A starter battery rides in a tray outside a machine's body. One bracket stands at each end of the tray and carries it from the frame; this is the front one.

Datum: the frame's outer face (distances outward) and the underside of its lower rail (heights).
- A 30 mm wide post and the rail below it offer a flush face up to height 260.
- From height 266 up, a 2 mm hood sheet covers that face; keep clear of it.
- The tray's end meets the bracket: floor underside at 141, inner lip 51 mm out and up to 175, outer wall 291 mm out and up to 359.
- A flat cover rests on top at 359. A rack leg stands on it near the outer wall.
- Load here: 600 N at rest, 1.8 kN over bumps.
- Outdoors; 300 a year.

This is a 290 mm cantilever, so I set a flat plate on edge. A 6 mm mild steel plate, laser-cut, needs no bends: its inner edge welds to the post over 230 mm of height, and the tray's end welds to its face.

Above height 260 the edge steps out 10 mm to pass the hood sheet. The top runs level at 359, so it supports the cover together with the tray's outer wall. The underside slopes from 135 at the outer end down to the rail, deepest where the moment is greatest.

A window of 208 x 144 mm saves 1.4 kg. It starts level with the lip's top and leaves 40 mm above it. If the strips above and below share 1.8 kN equally, the upper one sees 900 N x 104 mm on 1,600 mm³: 58 MPa.

The part in build123d (millimetres):

```python
"""Front tray bracket.

The frame's outer face lies at x = -294, and outward is -x; y is up, with the lower rail's underside at y = 392.
"""

import math
from build123d import *

BAR = 30
BODY_X = 279
HOOD_X = BODY_X + BAR / 2
BATTERY_X = -585
BATTERY_Z = (537, 751)


def path(points, closed=True):
    """Straight lines through points (x, y); a third number rounds that corner."""
    spots, corners = [Vector(*p[:2]) for p in points], []
    for k, (point, here) in enumerate(zip(points, spots)):
        if len(point) < 3:
            corners.append([here])
            continue
        back, on = (spots[k - 1] - here).normalized(), (spots[(k + 1) % len(spots)] - here).normalized()
        half = math.acos(back.dot(on)) / 2
        reach = point[2] / math.tan(half)
        corners.append([here + back * reach, here + (back + on).normalized() * point[2] * (1 / math.sin(half) - 1), here + on * reach])
    edges = []
    for k, corner in enumerate(corners):
        if len(corner) == 3:
            edges.append(Edge.make_three_point_arc(*corner))
        after = corners[(k + 1) % len(corners)][0]
        if (closed or k < len(corners) - 1) and (after - corner[-1]).length > 1e-6:
            edges.append(Edge.make_line(corner[-1], after))
    return Wire(edges)


def outline(*points):
    return Face(path(points))


def oblong(x0, x1, y0, y1, radius=0):
    return outline(*[(*p, radius) if radius else p for p in ((x0, y0), (x1, y0), (x1, y1), (x0, y1))])


def slab(sketch, z0, z1, plane=Plane.XY, mode=Mode.ADD, taper=0):
    """Extrudes a sketch between two heights over a plane."""
    extrude(plane.offset(z0) * sketch, abs(z1 - z0), dir=plane.z_dir * math.copysign(1, z1 - z0), taper=taper, mode=mode)


def cut(sketch, z0, z1, plane=Plane.XY):
    slab(sketch, z0, z1, plane, Mode.SUBTRACT)


deep = 0
window = oblong(BATTERY_X + 32, -345, BATTERY_Z[0] + 30, BATTERY_Z[1] - 40, 8)

low, top = BATTERY_Z
with BuildPart() as bracket:
    slab(outline((-HOOD_X, 395), (-HOOD_X, 652), (-304, 652), (-304, top), (BATTERY_X, top), (BATTERY_X, low - 10 - deep / 5, 4),
                 (-400, low - 30 - deep, 40), (-330, 395, 8)), 0, 6)
    cut(window, 0, 6)

result = bracket.part
```
